In a toy robot's shoulder this part turns a lever's swing into the arm's, 15.4° each way, and lets a child pose the arm in 45° steps. Outward from the middle of the 2.6 mm thick lever, along the shoulder axis, lie a spring (7 mm across, 12 N) from 5.5 to 11 mm round the arm's 5 mm pivot, whose screw has a 7.5 mm head; retaining ribs from 12.65 mm; the torso's wall with a 9.2 mm hole at 15.5 to 17.2 mm; and at 17.4 mm the arm's flat face, with a 0.6 mm high, 8.8 mm long ridge across it, flanks at 45°. The lever's 2.8 mm slot is 21 mm below the axis; posing takes 75 N·mm, a pull on the arm may reach 90 N, and 400,000 are needed a year.

Drive, bearing and ratchet all meet on one axis, so I make them one acetal moulding.

A 9 mm journal turns in the torso's hole. Across its end run four full-width V-grooves, which give the ridge eight seats, one every 45°. Inside, a 5.2 mm bore takes the pivot and ends in a well about 10 mm wide, where spring and screw head lie sunk.

Behind the journal the hub grows to 13 mm. Its shoulder meets the retaining ribs, which take a pull on the arm.

From the hub a 2.2 mm thick rocker reaches down 21 mm to a 2.6 mm pin in the lever's slot. When the ratchet clicks, the pin carries 75 / 21 = 3.6 N, acting 3 mm from its root. That is about 6 MPa, a tenth of acetal's strength, so the ratchet always gives first.

The model, in CadQuery:

```python
"""Arm link."""

import math
import cadquery as cq

DRAFT = 1  # degrees
BORE_DRAFT = 0.6  # degrees, on the rocker's pin
PLAY = 0.2  # running fits between mouldings, on the diameter; all are greased
SHOULDER_X = 42
ROCKER = 21  # shoulder axis to its pin in the leg lever
SHOULDER_D = 9  # journal
LEVER_X = 24.6
LEVER_T = 2.6
ROCKER_X, ROCKER_T, ROCKER_PIN, ROCKER_HUB = 27.6, 2.2, 2.6, 13
ROCKER_HUB_X = 37.05
STUB = 5
STUB_END_X = 30.1
DETENT, DETENT_R, DETENTS = 0.6, 4.4, 8  # the shoulder's ratchet: height and reach of the arm's ridge, and its seats in the link, two to a groove; it lets go at 0.075 N m
SHOULDER_SPRING = dict(wire=0.7, outer=7, coils=3, free=9.2, fitted=5.5)  # 12 N


def peg(at, way, d, length, draft):
    """A round pin of diameter d at its start; it narrows by the draft, or widens if that is negative."""
    tip = d / 2 - length * math.tan(math.radians(draft))
    return cq.Workplane(obj=cq.Solid.makeCone(d / 2, tip, length, cq.Vector(*at), cq.Vector(*way)))


def turned(points):
    """A solid of revolution from a closed outline of (radius, place along the axis)."""
    return cq.Workplane("XZ").polyline(points).close().revolve(360, (0, 0), (0, 1))


UP = (0, 0, 1)


def bore(d, low, high, lead=0.25):
    """A hole along z with a lead-in at both mouths."""
    r = d / 2
    return turned([(0, low), (r + lead, low), (r, low + lead), (r, high - lead), (r + lead, high), (0, high)])


ROCKER_SEAT_X = STUB_END_X + SHOULDER_SPRING["fitted"]


def ridge(level, grow=0.0):
    """The shoulder's ratchet tooth: it lies along y and points to -z, with flanks at 45 degrees."""
    high = DETENT + grow
    return (
        cq.Workplane("XZ")
        .polyline([(-high - 0.5, level + 0.4), (-0.1, level - high), (0.1, level - high), (high + 0.5, level + 0.4)])
        .close()
        .extrude(DETENT_R + 10 * grow, both=True)
    )


def make_arm_link():
    """About the shoulder axis, from its inner face, y up: the arm's journal with the ratchet's grooves on its end, and a rocker whose pin runs in the leg lever."""
    flange, end, seat = ROCKER_HUB_X - ROCKER_X, SHOULDER_X - ROCKER_X, ROCKER_SEAT_X - ROCKER_X
    r, pin = ROCKER_HUB / 2, ROCKER_X - LEVER_X + LEVER_T / 2 - 0.1
    rocker = (
        cq.Workplane("XY")
        .moveTo(-5, 0)
        .lineTo(-2.8, -ROCKER)
        .threePointArc((0, -ROCKER - 2.8), (2.8, -ROCKER))
        .lineTo(5, 0)
        .close()
        .extrude(ROCKER_T)
    )
    link = (
        cq.Workplane("XY")
        .circle(r + 0.4)
        .extrude(ROCKER_T)
        .union(rocker)
        .union(turned([(0, 1), (r + 0.15, 1), (r, flange), (SHOULDER_D / 2 + 0.04, flange), (SHOULDER_D / 2 - 0.02, end), (0, end)]))
        .union(peg((0, -ROCKER, 1), (0, 0, -1), ROCKER_PIN + 0.04, pin + 1, BORE_DRAFT))
        .faces("<Z")
        .edges()
        .chamfer(0.4)
        .cut(peg((0, 0, -1), UP, ROCKER_HUB - 2.8, seat + 1, DRAFT))
        .cut(bore(STUB + PLAY, seat, end))
    )
    for k in range(DETENTS // 2):
        link = link.cut(ridge(end, 0.03).rotate((0, 0, 0), UP, k * 360 / DETENTS))
    return link


result = make_arm_link()
```
